Design the driven drum of a centrifugal clutch that passes 11 N m at 3,600 rpm, and perhaps 25 N m before it slips. It is fixed for good to a steel stub with a 24 mm spigot, 3.5 mm high, above a 28 mm shoulder. Measured up from that shoulder, the friction linings lie between 24 and 39.6 mm; their radius is 54 mm at rest and they may travel 1 mm. The housing's floor rises from 5.5 mm below the shoulder at radius 35 to 0.5 mm above it at radius 63, where a 6 mm corner leads into the wall. We need 5,000 a year.

Linings at radius 54 with 1 mm to travel set the inside at 110 mm. A cup is the natural shape, and at this volume I blank, draw and pierce it from 2.5 mm DC01, which draws well and welds to the stub.

The inside corner has a 7.5 mm radius, three thicknesses, so the sheet doesn't tear. The straight wall therefore starts 10 mm above the shoulder, well below the linings at 24 mm. The wall ends at 40 mm, just past their upper edge. The rounded outer corner also clears the housing's rising floor.

The 24.1 mm hole is pierced after drawing, so that drawing can't stretch it. The spigot stands 1 mm proud of the floor, which gives the weld a corner to fill. A thin phosphate coat follows welding.

The model, in FreeCAD:

```python
"""Clutch drum."""

import FreeCAD as App
import Part
from FreeCAD import Vector

DRUM_R = 55
DRUM_T = 2.5
DRUM_H = 40
DRUM_HOLE = 24


def rounded_cylinder(radius, height, z, fillet):
    cylinder = Part.makeCylinder(radius, height, Vector(0, 0, z))
    bottom = [e for e in cylinder.Edges if abs(e.CenterOfMass.z - z) < 1e-4]
    return cylinder.makeFillet(fillet, bottom)


outer = rounded_cylinder(DRUM_R + DRUM_T, DRUM_H, 0, 7.5 + DRUM_T)
# the cavity runs out through the open top
inner = rounded_cylinder(DRUM_R, DRUM_H, DRUM_T, 7.5)
hole = Part.makeCylinder((DRUM_HOLE + 0.1) / 2, DRUM_H, Vector(0, 0, -1))

result = outer.cut(inner).cut(hole)
Part.show(result)
```
